A robot's head nods on a steel pin, 8 mm across. Your gear sits on that pin and drives it only by friction, so that a hand can push the head without stripping teeth.

Datum: the gear's middle, on the pin's axis. A steel collar, 24 mm across, bears on one side at -4 mm. A steel disc of the same diameter bears on the other at +4 mm. Springs squeeze the two together with 790 N, and with grease the gear slips at 1.5 N m.

It meshes with a brass worm: single start, right-handed, 12 mm pitch diameter, 3.14 mm lead, 20 degree pressure angle. The worm's axis crosses at 90 degrees, 21 mm away. Thirty turns of the worm must turn the gear once. The case leaves 18 mm of radius. We make 2,000 robots a year with one of these in each, and they run indoors and quietly.

Thirty to one with a single start is 30 teeth. A 3.14 mm lead is module 1, so the pitch diameter is 30 mm and the outside 32 mm, inside the case's 18 mm radius.

The clutch slips at 1.5 N m, so a tooth never sees more than 1.5/0.015 = 100 N. A rim that isn't hollowed meets the worm at a point near the middle of the tooth, so only about twice the tooth's 2.25 mm height carries the load, 4.5 mm of the 8. That is 100/(4.5 x 1 x 0.36) = 62 MPa. Acetal yields at about 65 MPa, so the teeth stand an occasional push, but with almost nothing to spare. Before the first batch is cut, I'll push one gear to slipping a few hundred times, both ways, and look at the roots of its teeth. Acetal is also quiet against brass and slides well on the steel faces. The squeeze spreads over about 400 mm² a side, or 2 MPa.

Turned and hobbed from bar, the gear needs no mould, and both faces come out flat and square to the bore for the clutch. The teeth slant 4.8 degrees to match the worm's lead. I keep the rim cylindrical, not hollowed round the worm, so its position along the pin isn't critical.

The bore is 8.1 mm and plain, because the gear must turn on the pin when it slips.

The part in CadQuery (millimetres):

```python
"""Worm wheel. Turns on the pitch pin, squeezed between its collar and the clutch disc: it slips before a hand can strip its teeth."""

import math
import cadquery as cq

WORM_MODULE, WORM_TEETH, WORM_PITCH_D, WORM_LEAD, WORM_WHEEL_W = 1, 30, 12, math.pi, 8
WORM_WHEEL_BORE = 8.1


def polar(r, degrees):
    return r * math.cos(math.radians(degrees)), r * math.sin(math.radians(degrees))


def gear_outline(module, teeth, backlash):
    """Involute teeth of 20 degrees, one of them on +x."""
    pitch, angle = module * teeth / 2, math.radians(20)
    base, tip, root = pitch * math.cos(angle), pitch + module, pitch - 1.25 * module
    involute = lambda r: math.tan(a := math.acos(min(base / r, 1))) - a
    half = lambda r: math.degrees((math.pi * module / 2 - backlash) / (2 * pitch) + involute(pitch) - involute(r))
    at = lambda r, way, k: polar(r, 360 * k / teeth + way * half(r))
    start = max(base, root)
    middle = (start + 2 * pitch + tip) / 4
    outline = cq.Workplane("XY").moveTo(*at(root, -1, 0))
    for k in range(teeth):
        if k > 0:
            outline = outline.lineTo(*at(root, -1, k))
        if start > root:
            outline = outline.lineTo(*at(start, -1, k))
        outline = (
            outline.threePointArc(at(middle, -1, k), at(tip, -1, k))
            .lineTo(*at(tip, 1, k))
            .threePointArc(at(middle, 1, k), at(start, 1, k))
        )
        if start > root:
            outline = outline.lineTo(*at(root, 1, k))
    return outline.close()


WORM_HELIX = math.degrees(math.atan(WORM_LEAD / math.pi / WORM_PITCH_D))

twist = math.degrees(WORM_WHEEL_W / 2 * math.tan(math.radians(WORM_HELIX)) / (WORM_MODULE * WORM_TEETH / 2))
teeth = gear_outline(WORM_MODULE, WORM_TEETH, 0.1).val()
sections = [teeth.moved(cq.Location((0, 0, way * WORM_WHEEL_W / 2), (0, 0, 1), way * twist)) for way in (-1, 1)]
wheel = cq.Workplane(obj=cq.Solid.makeLoft(sections, True))
bore = cq.Workplane("XY").circle(WORM_WHEEL_BORE / 2).extrude(WORM_WHEEL_W, both=True)

result = wheel.cut(bore)
```
